Inside a servo, this piece separates motor from gears and positions both. x, y from the case's centre; z from its underside; mm.

- Case pocket 17.9 × 37.9, R1.25, floor z = 24.4, top z = 28. Beside the motor the floor is open, 16 wide and to y = 18, except for two Ø3.4 screw bosses at (±8.15, 3.55).
- The cover centres on this piece above z = 28, with lands 17.7 × 37.7 apart. Its bosses Ø3.8 meet this piece at z = 29.5.
- Motor below, (0, −9.79): face z = 24.4, boss Ø5 × 1, M1.6 screws at x = ±6, pinion Ø3.84 to z = 28.8.
- First wheel Ø15.1, y = −0.94, z = 27.3 to 28.3, meshes there; its pin's bush is Ø5, z = 25.3 to 27.3.
- Fixed Ø2 pin, y = −9.94, from z = 29.8. A cup wheel, Ø8.2 inside, turns round its support from z = 28.55 and rests at 33.1.
- Output bearing 5 × 13 × 4, y = 9.86, z = 23 to 27, 265 N; Ø5 shaft passes. Below, the shaft's Ø8 magnet carrier turns at z = 8.15 to 17.65.
- Board top z = 5.4: Ø1.6 screws at (±5.6, 12.6), Ø1.25 locating holes at (±5.6, 9.86).
- Case screws pass at (±7.75, ±17.75), Ø1.7, and (±8.15, 3.55), M1.6.
- 50,000 a year.

The gears' centres depend on three seats: bearing, bush and fixed pin. One half of an injection mould forms all three. PA6-GF30 keeps them stiff.

The fixed pin lies almost over the motor's shaft, so it stands in a post that bridges the pinion. The post is about Ø7.4 where the cup wheel begins, 0.4 clear a side, and narrows to a Ø4.4 neck. A window cored from below lets the first wheel reach the pinion. The pin sits 3.3 mm deep.

The window's flat face leans 1°, from y = −8.77 at the window's top to −8.85 at z = 24.4, so that its core draws downward. Leaning 1° the other way, it would leave an undercut of 0.08 mm and hold the core.

The bearing lies in a well sunk below the floor, in a seat 0.06 tight, with a shoulder that bears on its outer ring only. Webs 7 mm wide tie the well to the rim on three sides.

Under the well two finned legs reach down to the board. A Ø1.2 peg on each fin places it on the output's axis, and the legs take its screws. The deck has 0.1 play a side in the case.

CAD program (build123d, mm):

```python
"""Deck. One half of the mould forms the seats of bearing, bush and outer pin, so that they keep their centres."""

import math
from build123d import *

CASE_TOP = 28
OUTPUT_Y = 9.86
DRAFT, LEAD_IN = 0.6, 0.3
PRESS, LIGHT_PRESS, BEARING_PRESS = 0.03, 0.02, 0.06
CORNER_BOSS_D = 3.8
SCREW_W, SCREW_L, TOP_SCREW_X, TOP_SCREW_Y = 15.5, 35.5, 8.15, 3.55
SMALL_HOLE_D = 1.8
CORNERS = [(sx * SCREW_W / 2, sy * SCREW_L / 2) for sx in (-1, 1) for sy in (-1, 1)]
TOP_SCREWS = [(side * TOP_SCREW_X, TOP_SCREW_Y) for side in (-1, 1)]
CHANNEL_D = 2.2
POCKET_W = 17.9
POCKET_L = 37.9
POCKET_R = 1.25
DECK_POCKET = 3.6
SPIGOT_PLAY, RIM_T = 0.1, 0.85  # the deck in the case's pocket: play a side, and the rim's wall
SPIGOT_W, SPIGOT_L, SPIGOT_R = POCKET_W - 2 * SPIGOT_PLAY, POCKET_L - 2 * SPIGOT_PLAY, POCKET_R - SPIGOT_PLAY
MESH_1 = (0.3, 10, 49, 0.4, 0.05)
MESH_3 = (0.3, 13, 47, 0.55, 0.025)
MESH_4 = (0.4, 12, 42, 0.46, 0.02)
PINION_THINNING = 0.01
CENTRES = {mesh: mesh[0] * (mesh[1] + mesh[2]) / 2 for mesh in (MESH_1, MESH_3, MESH_4)}
CENTRE_Y = OUTPUT_Y - CENTRES[MESH_4]
HAT_Y = CENTRE_Y - CENTRES[MESH_3]
MOTOR_Y = CENTRE_Y - CENTRES[MESH_1]
PIN_D = 2
OUTER_PIN_Z = 29.8
BUSH_D = 5
BUSH_L = 2
BUSH_BOSS_D = 7.6
SMALL_CHAMFER = 0.2
FIRST_Z = 27.3
HAT_Z = 28.55
HAT_H = 6.15
HAT_TOP_T = 1.6
POST_TOP = HAT_Z + HAT_H - HAT_TOP_T
CENTRE_PIN_Z = FIRST_Z - BUSH_L
LOWER_BEARING = (5, 13, 4)
LOWER_BEARING_Z = 23
RING_RELIEF = 0.2
RELIEF_D = 11.8
MOTOR_BOSS_D = 5
MOTOR_BOSS_L = 1
MOTOR_PCD = 12
MOTOR_SCREWS = [(side * MOTOR_PCD / 2, MOTOR_Y) for side in (-1, 1)]
FLOOR_Z, DECK_T, DECK_RIM_Z, DECK_RIB_T, MOTOR_PAD_D, SPOT_D, SPOT_DEPTH = 27, 1.4, 29.5, 1, 10.1, 3.5, 0.3
DECK_Z, DECK_MID = CASE_TOP - DECK_POCKET, FLOOR_Z - DECK_T
POST_D, POST_STEP_Z, POST_NECK_D, POST_DRAFT, PINION_ROOM_D, WINDOW_Z, WINDOW_GAP = 7.5, 30.4, 4.4, 2, 4.3, 29.2, 0.3
WELL_D, WELL_FLOOR, WELL_HOLE_D, WELL_TIE_W = 15.4, 1.3, 5.6, 7  # the lower bearing lies in the deck's own plane, tied to the rim on three sides
LEG_D, LEG_X, LEG_Y, LEG_PILOT_D, LEG_PILOT_DEPTH = 3.3, 5.6, 12.6, 1.3, 5.8
FIN_T = 1.6
PEG_D = 1.2
PEG_L = 1.3
LEGS = [(side * LEG_X, LEG_Y) for side in (-1, 1)]
PEGS = [(side * LEG_X, OUTPUT_Y) for side in (-1, 1)]
BOARD_T = 1
BOARD_Z = 4.4
BASE = (Align.CENTER, Align.CENTER, Align.MIN)


def level(z):
    return Plane.XY.offset(z)


def lean(height, angle=DRAFT):
    return height * math.tan(math.radians(angle))


def turned(points, x=0, y=0):
    """A solid of revolution about an upright axis, from its (radius, z) outline."""
    with BuildPart(mode=Mode.PRIVATE) as body:
        with BuildSketch(Plane.XZ):
            Polygon(*points, align=None)
        revolve(axis=Axis.Z)
    return body.part.moved(Location((x, y, 0)))


def peg(x, y, d, z0, z1, draft=DRAFT):
    """A drafted round that is d across at z0 and narrows toward z1."""
    return turned([(0, z0), (d / 2, z0), (d / 2 - lean(abs(z1 - z0), draft), z1), (0, z1)], x, y)


def seat(x, y, d, mouth, floor, lead=LEAD_IN):
    """A parallel bore with a lead-in at its mouth."""
    way = math.copysign(lead, floor - mouth)
    return turned([(0, mouth), (d / 2 + lead / 2, mouth), (d / 2, mouth + way), (d / 2, floor), (0, floor)], x, y)


def slab(width, length, radius, z0, z1, draft=DRAFT):
    """A drafted rounded block that has its sizes at z0 and narrows toward z1."""
    shrink = lean(abs(z1 - z0), draft)
    with BuildPart(mode=Mode.PRIVATE) as block:
        for z, less in ((z0, 0), (z1, shrink)):
            with BuildSketch(level(z)):
                RectangleRounded(width - 2 * less, length - 2 * less, radius - less)
        loft(ruled=True)
    return block.part


def corner_blocks(d, z0, z1, draft=DRAFT):
    """Round each long screw a block of diameter d at z0 that runs out past the case's corner and widens toward z1."""
    with BuildPart(mode=Mode.PRIVATE) as blocks:
        for x, y in CORNERS:
            with BuildSketch(level(z0)):
                with Locations((x + math.copysign(2, x), y + math.copysign(2, y))):
                    RectangleRounded(d + 4, d + 4, d / 2)
            extrude(amount=z1 - z0, taper=-draft)
    return blocks.part


def at_height(edges, z):
    return [e for e in edges if abs(e.bounding_box().min.Z - z) < 1e-3 and abs(e.bounding_box().max.Z - z) < 1e-3]


def wheel_of(mesh):
    return mesh[0], mesh[2], -mesh[3], round(mesh[4] - PINION_THINNING, 3)


def tip_d(gear):
    module, teeth, shift, _ = gear
    return module * (teeth + 2 + 2 * shift)


def deck_post():
    return peg(0, HAT_Y, POST_D + 2 * lean(FLOOR_Z - DECK_Z, POST_DRAFT), DECK_Z, POST_STEP_Z, POST_DRAFT)


def deck_hollows():
    """What is cored from below and reaches above the deck's floor: the post's window and the pinion's room."""
    window_y = CENTRE_Y - tip_d(wheel_of(MESH_1)) / 2 - WINDOW_GAP
    with BuildPart(mode=Mode.PRIVATE) as hollows:
        add(deck_post())
        split(bisect_by=Plane((0, window_y, WINDOW_Z), z_dir=(0, 1, -lean(1, 1))), keep=Keep.TOP)  # wider toward the bottom, where the core leaves
        split(bisect_by=level(WINDOW_Z), keep=Keep.BOTTOM)
        add(peg(0, MOTOR_Y, PINION_ROOM_D, DECK_Z, WINDOW_Z))
    return hollows.part


def deck_seats():
    """What is sunk into the deck's floor from above: for the bearing, the bush and the heads of the motor's screws."""
    relief, hole, relief_z, bottom = RELIEF_D / 2, WELL_HOLE_D / 2, LOWER_BEARING_Z - RING_RELIEF, LOWER_BEARING_Z - WELL_FLOOR
    well = seat(0, OUTPUT_Y, LOWER_BEARING[1] - BEARING_PRESS, FLOOR_Z, LOWER_BEARING_Z) + turned(
        [(0, LOWER_BEARING_Z), (relief, LOWER_BEARING_Z), (relief - RING_RELIEF, relief_z), (hole, relief_z), (hole, bottom), (0, bottom)], 0, OUTPUT_Y)
    return [well, seat(0, CENTRE_Y, BUSH_D - PRESS, FLOOR_Z, CENTRE_PIN_Z, SMALL_CHAMFER), *(peg(x, y, SPOT_D, FLOOR_Z, FLOOR_Z - SPOT_DEPTH) for x, y in MOTOR_SCREWS)]


inner_w, inner_l = SPIGOT_W - 2 * RIM_T, SPIGOT_L - 2 * RIM_T
with BuildPart() as top_room:
    add(slab(inner_w, inner_l, 1, DECK_RIM_Z, FLOOR_Z))
    for x, y in CORNERS:
        add(peg(x, y, CORNER_BOSS_D + 0.2, FLOOR_Z, DECK_RIM_Z), mode=Mode.SUBTRACT)
with BuildPart() as under_room:
    with BuildSketch(level(DECK_Z)):
        RectangleRounded(inner_w, inner_l, 1)
        with Locations(*CORNERS):
            Circle(CORNER_BOSS_D / 2 + 0.1, mode=Mode.SUBTRACT)
        with Locations(*TOP_SCREWS, *MOTOR_SCREWS):
            Circle(CORNER_BOSS_D / 2, mode=Mode.SUBTRACT)
        with Locations((0, MOTOR_Y)):
            Circle(MOTOR_PAD_D / 2, mode=Mode.SUBTRACT)
        with Locations((0, CENTRE_Y)):
            Circle(BUSH_BOSS_D / 2, mode=Mode.SUBTRACT)
        with Locations((0, MOTOR_Y), (0, CENTRE_Y)):
            Rectangle(inner_w, DECK_RIB_T, mode=Mode.SUBTRACT)
        Rectangle(DECK_RIB_T, inner_l, mode=Mode.SUBTRACT)
        with Locations((0, OUTPUT_Y)):
            Rectangle(inner_w, WELL_TIE_W, mode=Mode.SUBTRACT)
            Rectangle(WELL_TIE_W, inner_l - 2 * OUTPUT_Y, mode=Mode.SUBTRACT)
    extrude(amount=DECK_MID - DECK_Z)
with BuildPart() as deck:
    for z in (DECK_Z, DECK_RIM_Z):
        add(slab(SPIGOT_W, SPIGOT_L, SPIGOT_R, FLOOR_Z, z))
    chamfer(at_height(deck.edges(), DECK_Z), SMALL_CHAMFER)
    chamfer(at_height(deck.edges(), DECK_RIM_Z), LEAD_IN)
    add([top_room.part, under_room.part], mode=Mode.SUBTRACT)
    for z in (DECK_Z, DECK_RIM_Z):
        add(corner_blocks(CHANNEL_D, FLOOR_Z, z), mode=Mode.SUBTRACT)
        for x, y in TOP_SCREWS:
            with BuildSketch(level(FLOOR_Z)):
                with Locations((x + math.copysign(1, x), y)):
                    SlotCenterToCenter(2, SMALL_HOLE_D + 0.2)
            extrude(amount=z - FLOOR_Z, mode=Mode.SUBTRACT)
    # The hat gear's post bridges the motor's pinion; the first wheel reaches in through its window
    add([deck_post(), peg(0, HAT_Y, POST_NECK_D, POST_STEP_Z, POST_TOP, POST_DRAFT)])
    add(seat(0, MOTOR_Y, MOTOR_BOSS_D + 0.04, DECK_Z, DECK_Z + MOTOR_BOSS_L + 0.2), mode=Mode.SUBTRACT)
    add(seat(0, HAT_Y, PIN_D - LIGHT_PRESS, POST_TOP, OUTER_PIN_Z), mode=Mode.SUBTRACT)
    with Locations(level(DECK_Z)), Locations(*MOTOR_SCREWS):
        Cylinder(SMALL_HOLE_D / 2, FLOOR_Z - DECK_Z, align=BASE, mode=Mode.SUBTRACT)
    add(deck_hollows(), mode=Mode.SUBTRACT)
    # The lower bearing's well, and under it two finned legs that hold the board
    well_bottom, foot = LOWER_BEARING_Z - WELL_FLOOR, BOARD_Z + BOARD_T
    add(peg(0, OUTPUT_Y, WELL_D, DECK_MID, well_bottom))
    for (x, y), (_, peg_y) in zip(LEGS, PEGS):
        add(peg(x, y, LEG_D + 2 * lean(DECK_MID - foot), DECK_MID, foot))
        with BuildSketch(level(foot)):
            with Locations((x, (y + peg_y) / 2)):
                SlotCenterToCenter(y - peg_y, FIN_T, rotation=90)
        extrude(amount=well_bottom - foot, taper=-DRAFT)
        add(turned([(0, foot), (PEG_D / 2, foot), (PEG_D / 2, foot - PEG_L + LEAD_IN), (PEG_D / 2 - LEAD_IN / 2, foot - PEG_L), (0, foot - PEG_L)], x, peg_y))
        add(seat(x, y, LEG_PILOT_D, foot, foot + LEG_PILOT_DEPTH), mode=Mode.SUBTRACT)
    add(deck_seats(), mode=Mode.SUBTRACT)

result = deck.part
```
